- Links the lifting arm of a floor robot to its squeegee beam, which staff take off daily without tools.
- Datum: the point midway between two M6 star knobs on the beam's flat top, which stand at ±128 mm.
- If the beam snags on something fixed, it must pull free to the rear.
- Arm: two upright steel plates, 5 mm thick, inner faces at ±22, reaching from 93 to 28 mm ahead of the datum.
- A rubber suction elbow, 44 mm across, rises from the beam 12 mm behind the datum.
- Loads: 60 N down on the blades; 144 N m about the vertical when the robot turns with the beam against a wall.
- Dirty water and detergent.
- 300 a year.

The beam has to leave to the rear, both for daily cleaning and when it snags. So the two knobs sit in slots, 6.6 mm wide, that are open at the plate's rear edge. Loosened, the beam slides out; snagged, it drags out against the knobs' grip.

The plate is a T of 5 mm S235, laser-cut. Its stem carries the arm's two plates, and its wings reach 148 mm to each side, 17 mm past the slots. A notch in the rear edge leaves about 8 mm in front of the elbow.

Turning against a wall asks up to 144 / 0.256 = 560 N of each knob. One bears on its slot's closed end; the other is held by its grip alone and may slip first. In the plate's own plane the wing is about 77 mm deep at its root, so 560 N bends it to only some 9 MPa. Zinc plating, done together with the welded arm, keeps off rust.

The part in FreeCAD (millimetres):

```python
"""Carrier plate. Its slots open to the rear, so that the beam pulls free if it snags.
Drawn where it sits in the robot: y runs to the rear, z up, and the brief's datum lies at (0, 1048, 55)."""

import math
import FreeCAD as App
import Part
from FreeCAD import Vector

CLEAR = {3: 3.4, 4: 4.5, 5: 5.5, 6: 6.6, 8: 9, 10: 11}
CLEVIS_T = 5
BEAM_Z = (22, 55)
SUCTION_Y = 1060
BEAM_KNOBS = (128, 1048)


def both(half):
    """A whole outline from its left half."""
    return [*half, *((-p[0], *p[1:]) for p in half[::-1] if p[0])]


def outline(points, z=0):
    """A face through corners (u, v) or (u, v, radius)."""
    corners, ends, edges = [Vector(p[0], p[1], z) for p in points], [], []
    for k, (p, given) in enumerate(zip(corners, points)):
        radius = given[2] if len(given) > 2 else 0
        if not radius:
            ends.append((p,))
            continue
        a = (corners[k - 1] - p).normalize()
        b = (corners[(k + 1) % len(corners)] - p).normalize()
        half = a.getAngle(b) / 2
        reach = radius / math.tan(half)
        middle = (a + b).normalize() * (radius / math.sin(half) - radius)
        ends.append((p + a * reach, p + middle, p + b * reach))
    for before, end in zip([ends[-1], *ends], ends):
        if (end[0] - before[-1]).Length > 1e-6:
            edges.append(Part.LineSegment(before[-1], end[0]).toShape())
        if len(end) > 1:
            edges.append(Part.Arc(*end).toShape())
    return Part.Face(Part.Wire(edges))


def oblong(u0, u1, v0, v1, radius=0):
    return [(u0, v0, radius), (u1, v0, radius), (u1, v1, radius), (u0, v1, radius)]


def centred(w, h, radius=0, at=(0, 0)):
    return oblong(at[0] - w / 2, at[0] + w / 2, at[1] - h / 2, at[1] + h / 2, radius)


def slot(w, h, at=(0, 0)):
    return centred(w, h, min(w, h) / 2, at)


def prism(points, start, end):
    """An outline drawn out along z."""
    return outline(points, start).extrude(Vector(0, 0, end - start))


CARRIER_TOP = BEAM_Z[1] + CLEVIS_T

x, y = BEAM_KNOBS
plate = prism(both([(44, 950, 6), (52, 990, 20), (x + 20, y - 22, 8), (x + 20, y + 14, 4), (34, y + 20, 4), (26, SUCTION_Y - 30, 16)]), BEAM_Z[1], CARRIER_TOP)
plate = plate.cut([prism(slot(CLEAR[6], 60, (s * x, y + 30 - CLEAR[6] / 2)), 0, 100) for s in (1, -1)])

result = plate
Part.show(result)
```
